This part sits on the shaft of the servo motor that turns a robot about its vertical axis, and drives a large gear beside it. All distances are from the motor's mounting face, along the shaft.

- Shaft: 22 mm across, from a shoulder at 13 mm to its end at 48 mm, with an M6 thread in the end. A key 6 mm wide stands 2.5 mm proud from 18 to 43 mm.
- Gear: module 2, 80 teeth, 20° pressure angle, axis 104 mm away, teeth from 28 to 48 mm. The motor must turn 10/3 times as fast.
- The part goes in with the motor through an 80 mm opening; the floor beyond is at 59 mm.
- Torque 6.4 N m continuous, 19.2 N m peak, both ways, up to 3,700 rpm, in grease.
- 300 needed yearly.

The ratio gives 24 teeth, enough to avoid undercutting, and a tip circle of 52 mm that passes the opening easily. The teeth are 22 mm wide, 1 mm more than the gear's at each side, so small errors in height cost no contact.

Peak torque puts 19.2/0.024 = 800 N on the teeth. The material is 42CrMo4, turned, broached and hobbed soft, then induction hardened at the teeth and ground in the bore.

A hub 38 mm across fills the way from the teeth back to the shaft's shoulder. The keyway runs right through, as a broach needs, and leaves 5.2 mm of hub above it. On the key's 19 mm of straight flank the peak torque makes about 37 MPa.

The pinion is 36 mm long on 35 mm of shaft. An end washer therefore presses on the pinion and not on the shaft, and holds it against the shoulder.

The model, in build123d:

```python
"""Pinion. Its toothed end is z = 0, 49 mm from the motor's face, and z points back to the motor."""

import math
from functools import cache
from typing import NamedTuple
from build123d import *

LEAD = 0.5  # lead-in chamfers


def polar(r, angle):
    return r * math.cos(math.radians(angle)), r * math.sin(math.radians(angle))


class Servo(NamedTuple):
    """An AC servo motor with brake and absolute encoder, rated at 3000 rpm and good for 6000: the flange's face is z = 0, the shaft points to +z."""
    frame: float
    length: float
    cap_d: float
    cap_l: float
    pilot: float
    pilot_l: float
    pcd: float
    screw: int
    flange_t: float
    shaft: float
    shaft_l: float
    watts: int
    torque: float
    grams: int


SERVOS = {"J1": Servo(130, 150, 84, 36, 110, 6, 145, 8, 14, 22, 48, 2000, 6.4, 9800), "J2": Servo(130, 210, 84, 40, 110, 6, 145, 8, 14, 22, 48, 3000, 9.5, 13500),
          "J3": Servo(130, 145, 76, 36, 110, 6, 145, 8, 14, 22, 48, 1300, 4.1, 8000), "J4": Servo(60, 96, 56, 18, 50, 3, 70, 4, 7, 14, 29, 400, 1.27, 1500),
          "Wrist": Servo(60, 76, 56, 18, 50, 3, 70, 4, 7, 14, 29, 200, 0.64, 1050)}
SHAFT_COLLAR = 13  # the large motors' shaft shoulder, above the flange


class Key(NamedTuple):
    """DIN 6885 A. sink: into the shaft. to: the floor of the hub's keyway, from the axis. start: from a motor's face."""
    wide: float
    long: float
    sink: float
    to: float
    start: float


KEYS = {22: Key(6, 25, 3.5, 13.8, 18), 14: Key(5, 16, 3, 9.3, 10), 10: Key(3, 8, 1.8, 6.4, 0)}
GEAR_M = 2
PINION_TEETH = 24
PINION_W = 22
PINION_L = SERVOS["J1"].shaft_l + 1 - SHAFT_COLLAR
PINION = ([(GEAR_M * (PINION_TEETH + 2), PINION_W), (38, PINION_L)], [(SERVOS["J1"].shaft + 0.01, PINION_L)], 0)
BACKLASH = 0.1


def turned(points, round_by=0, at=Plane.XY):
    """The solid that a half section of (r, z) points sweeps about the plane's z; round_by rounds its corners off the axis."""
    with BuildPart() as part:
        with BuildSketch(Plane(at.origin, at.x_dir, -at.y_dir)) as half:
            Polygon(*points, align=None)
            if round_by:
                fillet([v for v in half.vertices() if v.X > 0.01], round_by)
        revolve(axis=Axis(at.origin, at.z_dir))
    return part.part


def stepped(steps, start=0, lead=LEAD):
    """One side of a half section from (diameter, end) steps. A negative lead chamfers a bore's edges, a positive one a shaft's."""
    points, z = [], start
    for k, (d, end) in enumerate(steps):
        proud = [not 0 <= n < len(steps) or (d - steps[n][0]) * math.copysign(1, lead) > 2.1 * abs(lead) for n in (k - 1, k + 1)]
        points += [(d / 2 - lead, z), (d / 2, z + abs(lead))] if proud[0] and lead else [(d / 2, z)]
        points += [(d / 2, end - abs(lead)), (d / 2 - lead, end)] if proud[1] and lead else [(d / 2, end)]
        z = end
    return points


def half_section(outside, inside=None, start=0, lead=LEAD):
    """A turned piece's half section from its outer and inner steps, with chamfered edges."""
    bore = stepped(inside, start, -lead) if inside else [(0, start), (0, outside[-1][1])]
    return stepped(outside, start, lead) + bore[::-1]


def gear_outline(teeth):
    """Involute teeth of 20 degrees, one of them on +x."""
    pitch, involute = GEAR_M * teeth / 2, lambda a: math.tan(a) - a
    base, tip, root = pitch * math.cos(math.radians(20)), pitch + GEAR_M, pitch - 1.25 * GEAR_M
    half = lambda r: math.degrees((math.pi * GEAR_M / 2 - BACKLASH) / (2 * pitch) + involute(math.radians(20)) - involute(math.acos(min(base / r, 1))))
    low, edges = max(root, base), []
    for turn in (360 * k / teeth for k in range(teeth)):
        flank = lambda side: [polar(r, turn + side * half(r)) for r in (low, (low + tip) / 2, tip)]
        before, after = polar(root, turn - half(low)), polar(root, turn + half(low))
        edges += [Edge.make_three_point_arc(*flank(-1)), Edge.make_line(flank(-1)[2], flank(1)[2]), Edge.make_three_point_arc(*flank(1)), Edge.make_line(after, polar(root, turn + 360 / teeth - half(low)))]
        if low > root:
            edges += [Edge.make_line(before, flank(-1)[0]), Edge.make_line(flank(1)[0], after)]
    return Face(Wire(edges))


def tooth_gaps(teeth, z, wide):
    gaps = Face(Wire.make_circle(GEAR_M * (teeth + 4) / 2), [gear_outline(teeth).outer_wire()])
    return Solid.extrude(gaps.translate((0, 0, z)), (0, 0, wide))


def keyway(shaft, z, length):
    key = KEYS[shaft]
    return Solid.make_box(key.to, key.wide, length, Plane((0, -key.wide / 2, z)))


@cache
def make_pinion():
    with BuildPart() as part:
        add(turned(half_section(*PINION)))
        add([tooth_gaps(PINION_TEETH, 0, PINION_W), keyway(SERVOS["J1"].shaft, 0, PINION_L)], mode=Mode.SUBTRACT)
    return part.part


result = make_pinion()
```
